We need the cover for a robotic mower's electronics tub, 12,000 a year. It sits under a hood that lets rain past. Datum: ground below mid-axle; x right, y forward, z up.

- Tub outline, right half (x/y/radius): 127/−101.5/12, 127/111/12, 164/123/14, 160/153/60, 147/183/120, 124/220/150, 98/253/90, 78/271/20, 36/271/10, 27/331/26.
- A groove centred 0.5 inside it, 3 wide, floor z=140, holds a 3 mm sponge cord.
- Thirteen bosses, tops z=147, cored for 3.5 mm screws: (±35,−106), (±132,−75), (±132,50), (±166,144), (±129,221), (±45,276), (0,336).
- Blade motor at (0,67): 60 across, top z=173.5, leads to z=185. Stop its carrier's flange, radius 35 to 43, at z=170; the carrier's rim, 35 in radius, then reaches z=178. Its key reaches y=118, z=172.
- Battery: 136×38 at (0,233.5), top z=150. Squeeze its 6 mm foam pad by a third.
- Two M16 sockets at (40,176) and (−48,176); a 12 mm stick-on vent at (−18,183).

Stay below z=205.

The lid has to press evenly on a soft cord all round, so stiffness decides the material: glass-filled nylon, injection moulded, with a 3.5 mm plate. It is parted at the sealing face.

The plate rests on the bosses at z=147. A tongue 2 mm wide reaches down to z=142 and leaves 2 mm for the 3 mm cord, whatever the screws' torque. A second rib inside it, 5 mm deep, and three cross ribs stiffen the plate between screws.

Over the motor the plate rises into a dome to z=197. Its inside clears the flange, 43 mm in radius, and the leads. Two ribs hang in it to z=170 and stop the flange on both sides, so the carrier doesn't tilt.

A lower hump covers the battery. Its roof, inside at z=154, leaves 4 mm for the 6 mm pad. Dome and hump lean 3° to draw from the mould.

Thirteen 4 mm holes take the screws. The sockets get 16.2 mm holes, and the vent covers one of 7 mm.

The model, in CadQuery:

```python
"""Lid. Shuts the tub under the hood; its tongue squeezes the cord in the tub's groove by a third."""

import math
import cadquery as cq

WALL = 3
COVE = WALL / 2  # radius in the inside corners between the walls of mouldings
DRAFT = 1
TUB_X = 127
TUB_REAR_Y = -101.5
TUB = [(TUB_X, TUB_REAR_Y, 12), (TUB_X, 111, 12), (164, 123, 14), (160, 153, 60), (147, 183, 120), (124, 220, 150), (98, 253, 90),
       (78, 271, 20), (36, 271, 10), (27, 331, 26)]
FLANGE_W = 8.5
LID_Z = 147
LID_T = 3.5
DOME_TOP_Z = 197
SEAL_D = 3
SEAL_INSET = 0.5
SEAL_Z = 140
TONGUE_T = 2
LID_SCREWS = [(35, -110), (135, -75), (135, 50), (170, 145), (130, 222), (45, 279)]  # near these, on the flange
LID_SCREW_OUT = 4.6
BATTERY_AT, BATTERY_SIZE = (0, 233.5, 112), (136, 38, 38)  # it lies forward, to keep the nose down on a bank of 45 %
BATTERY_PAD = (100, 18, 6)
VENT_AT = (-18, 183)  # over the buzzer
PLUG_AT = {"signal": (40, 176), "charge": (-48, 176)}
BLADE_AT = (0, 67)
CUT_RANGE = (25, 60)
CUP_D = 70
CUP_Z = 14
CUP_L = 93
CUP_FLANGE = (8, 3)
SLEEVE_Z = CUT_RANGE[0] + CUP_Z + CUP_L


def tan(angle):
    return math.tan(math.radians(angle))


def both_sides(half):
    """Corners of a symmetric outline from those of its right half."""
    return [*half, *((-c[0], *c[1:]) for c in reversed(half) if c[0])]


def rectangle(u0, u1, v0, v1, radius=0):
    return [(u0, v0, radius), (u1, v0, radius), (u1, v1, radius), (u0, v1, radius)]


def outline(corners, inset=0.0, z=0.0):
    """Lines and arcs through counterclockwise corners (u, v, radius), moved inward by inset."""
    points = [cq.Vector(u, v, 0) for u, v, _ in corners]
    arcs = []
    for k, point in enumerate(points):
        a = (point - points[k - 1]).normalized()
        b = (points[(k + 1) % len(points)] - point).normalized()
        point = point + cq.Vector(-a.y - b.y, a.x + b.x, 0) * (inset / (1 + a.dot(b)))
        if not corners[k][2]:
            arcs.append((point, None, point))
            continue
        radius = corners[k][2] - inset * math.copysign(1, a.cross(b).z)
        half = a.getAngle(b) / 2
        reach, rise = radius * math.tan(half), radius / math.cos(half) - radius
        arcs.append((point - a * reach, point + (b - a).normalized() * rise, point + b * reach))
    path = cq.Workplane("XY", origin=(0, 0, z)).moveTo(arcs[-1][2].x, arcs[-1][2].y)
    for start, middle, end in arcs:
        path = path.lineTo(start.x, start.y)
        if middle is not None:
            path = path.threePointArc((middle.x, middle.y), (end.x, end.y))
    return path.close()


def drafted(corners, start, end, draft=DRAFT, inset=0.0):
    """An extrusion along z that has its size at start and narrows toward end."""
    near = outline(corners, inset, start).val()
    far = outline(corners, inset + abs(end - start) * tan(draft), end).val()
    return cq.Workplane(obj=cq.Solid.makeLoft([near, far], True))


def mirrored(spots):
    return [(side * x, y) for x, y in spots for side in (1, -1)]


def lid_screws():
    edges = outline(both_sides(TUB), -LID_SCREW_OUT).val().Edges()
    spots = []
    for x, y in LID_SCREWS:
        point = cq.Vector(x, y, 0)
        feet = []
        for edge in edges:
            if edge.geomType() == "CIRCLE":
                center = edge.arcCenter()
                foot = center + (point - center).normalized() * edge.radius()
            else:
                start, along = edge.startPoint(), edge.tangentAt(0)
                foot = start + along * (point - start).dot(along)
            if edge.distance(cq.Vertex.makeVertex(*foot.toTuple())) < 1e-5:
                feet.append(foot)
        nearest = min(feet, key=lambda foot: (foot - point).Length)
        spots.append((nearest.x, nearest.y))
    return mirrored(spots) + [(0, TUB[-1][1] + LID_SCREW_OUT)]


def frame(width, start, end, draft):
    """A strip along the line of the lid's seal that has its width at start and narrows toward end."""
    return drafted(both_sides(TUB), start, end, draft, inset=SEAL_INSET - width / 2).cut(
        drafted(both_sides(TUB), start, end, -draft, inset=SEAL_INSET + width / 2))


def lid_dome(depth):
    """Room for the cutter motor and the key of its cup."""
    x, y = BLADE_AT
    room = drafted(rectangle(x - 50, x + 50, y - 50, y + 62, 44), LID_Z - depth, DOME_TOP_Z - depth, 3, inset=depth)
    return room.faces(">Z").edges().fillet(10 - depth)


def lid_hump(depth):
    """Room for the battery; its roof presses on the battery's pad."""
    (_, y, z), (half, deep, _) = BATTERY_AT, (size / 2 + 2 + LID_T for size in BATTERY_SIZE)
    top = z + BATTERY_SIZE[2] + BATTERY_PAD[2] * 2 / 3 + LID_T
    room = drafted(rectangle(-half, half, y - deep, y + deep, 8), LID_Z - depth, top - depth, 3, inset=depth)
    return room.faces(">Z").edges().fillet(5.5 - depth)


x, y = BLADE_AT
lid = (
    outline(both_sides(TUB), -FLANGE_W, LID_Z)
    .extrude(LID_T)
    .union(lid_dome(0))
    .union(lid_hump(0))
)
# the feet of the dome and the hump
lid = (
    lid.edges(cq.selectors.BoxSelector((-80, 0, LID_Z + LID_T - 0.1), (80, 262, LID_Z + LID_T + 0.1)))
    .fillet(COVE)
    .cut(lid_dome(LID_T))
    .cut(lid_hump(LID_T))
)

lid = lid.union(frame(TONGUE_T, LID_Z, SEAL_Z + SEAL_D * 2 / 3, DRAFT))
lid = lid.union(
    drafted(both_sides(TUB), LID_Z, LID_Z - 5, inset=3.8).cut(drafted(both_sides(TUB), LID_Z - 5, LID_Z, inset=5.6))
)
for w, v in ((121.5, -35), (150, 150), (127, 205)):
    lid = lid.union(drafted(rectangle(-w, w, v - 1, v + 1), LID_Z + 1, LID_Z - 5))

rib = drafted(
    rectangle(x + CUP_D / 2 + 1.5, x + 46.5, y - 1.2, y + 1.2),
    DOME_TOP_Z - 2,
    SLEEVE_Z + CUP_FLANGE[1] + CUT_RANGE[1] - CUT_RANGE[0],
    0.5,
).intersect(lid_dome(1))
lid = lid.union(rib).union(rib.mirror("YZ"))

for d, spots in ((4, lid_screws()), (16.2, list(PLUG_AT.values())), (7, [VENT_AT])):
    lid = lid.cut(cq.Workplane("XY").pushPoints(spots).circle(d / 2).extrude(200))

result = lid
```
